The anode end of a gel tank has to hold back buffer that stands at height 18 mm and carry the electrical fittings dry. Datum: inner face, underside, mid-width. It closes a trough, whose floor is 3 mm thick here with three 4 mm wide runners up to height 6, and two 3 mm side walls, 180.6 mm over all, and the lid lands on it at 32 mm. All fittings stand at height 21, 11 mm outward: a 6 mm guide post at x = 0, an M8 x 1 levelling screw running right through at x = 56, and a terminal with a 10 mm long M4 stud at x = 76. A 0.25 mm platinum wire is stretched at about height 5 between M3 x 8 screws at x = ±81 and height 7, whose heads, washers and wire stack 3.15 mm high. From there it climbs in a 1 mm sleeve to the terminal. A casting dam slides flat down the inner face. The lid's apron hangs 22 mm outward. Keep it light.

Buffer must not reach the terminal, so I mill the wall from 18 mm red acrylic as a step: a 5 mm upstand to 32 mm, and a ledge behind it at 21 mm. No hole goes right through from the wetted face below the liquid; the anchor holes are blind.

The wire lies in a recess 8 mm high and 3.5 mm deep, so the screw heads end 0.35 mm below the face and the dam slides past. A 2 mm groove takes the sleeve up and over the upstand. It leaves only 1.5 mm of wall behind it, which I accept over so narrow a strip.

Two slots from below, 8.5 mm wide and 18 mm deep, save about 20 g. They leave 3 mm under the ledge and stop short of the post's and levelling screw's holes. The outer corners have a 7 mm radius.

The part in build123d (millimetres):

```python
"""Red end wall. Its inner face is at y = 0. Both terminals are on the right, so the two walls are mirror images and the lid fits one way only."""

from build123d import *

SHEET = 3
GEL_W = 170
PLAY, CEMENT = 0.3, 0.1             # a side round what is lifted out; in cemented round seats
UP = (Align.CENTER, Align.CENTER, Align.MIN)
DOWN = (Align.CENTER, Align.CENTER, Align.MAX)
CHEEK_T = 2
TRAY_W = GEL_W + 2 * CHEEK_T
BODY_L, BODY_H, LEDGE_H, END_T, END_R = 196, 32, 21, 18, 7
INNER_W, INNER_L = TRAY_W + 2 * PLAY, BODY_L - 2 * END_T
BODY_W = INNER_W + 2 * SHEET
UPSTAND_T = 5
CORES, CORE_W, CORE_H, CORE_Y = [(-40, 60), (27.5, 35)], 8.5, 18, 10.5      # under the end walls: x and length
FITTING_Y = 91
LEDGE_Y = FITTING_Y - INNER_L / 2
POST_D = 6
POST_SEAT = 12
LEG_X = 56
LEG_D = 8
PIN_X = 76
STUD_D = 4
STUD_TAP = 10
WIRE_D = 0.25
ANCHOR_X = 81
ANCHOR_Z = 7
ANCHOR_D = 3
ANCHOR_TAP = 8.5
RECESS_H, RECESS_T, RISER_W = 8, 3.5, 2
WRAP_R = (ANCHOR_D + WIRE_D) / 2 + 0.05
RISER_X = ANCHOR_X + WRAP_R
end = -1

with BuildPart() as wall:
    with BuildSketch() as plan:
        with Locations((0, end * END_T / 2)):
            Rectangle(BODY_W, END_T)
        fillet(plan.vertices().group_by(Axis.Y)[-1 if end > 0 else 0], END_R)
    extrude(amount=LEDGE_H)
    with Locations((0, end * UPSTAND_T / 2)):
        Box(BODY_W, UPSTAND_T, BODY_H, align=UP)
    with BuildSketch():
        for x, length in CORES:
            with Locations((x, end * CORE_Y)):
                SlotCenterToCenter(length, CORE_W)
    extrude(amount=CORE_H, mode=Mode.SUBTRACT)
    with BuildSketch(Plane.XZ):
        with Locations((0, ANCHOR_Z)):
            SlotCenterToCenter(2 * ANCHOR_X, RECESS_H)
        with Locations((RISER_X, ANCHOR_Z)):
            Rectangle(RISER_W, BODY_H, align=(Align.CENTER, Align.MIN))
    extrude(amount=-end * RECESS_T, mode=Mode.SUBTRACT)
    with Locations((RISER_X, 0, BODY_H)):
        Box(RISER_W, END_T, RISER_W, align=DOWN, mode=Mode.SUBTRACT)
    for x, d, depth in (0, POST_D + CEMENT, POST_SEAT), (LEG_X, LEG_D, LEDGE_H), (PIN_X, STUD_D, STUD_TAP):
        with Locations((x, end * LEDGE_Y, LEDGE_H)):
            Hole(d / 2, depth)
    with Locations(Plane((0, end * RECESS_T, ANCHOR_Z), x_dir=(1, 0, 0), z_dir=(0, -end, 0))):
        with GridLocations(2 * ANCHOR_X, 0, 2, 1):
            Cylinder(ANCHOR_D / 2, ANCHOR_TAP, align=DOWN, mode=Mode.SUBTRACT)

result = wall.part
```
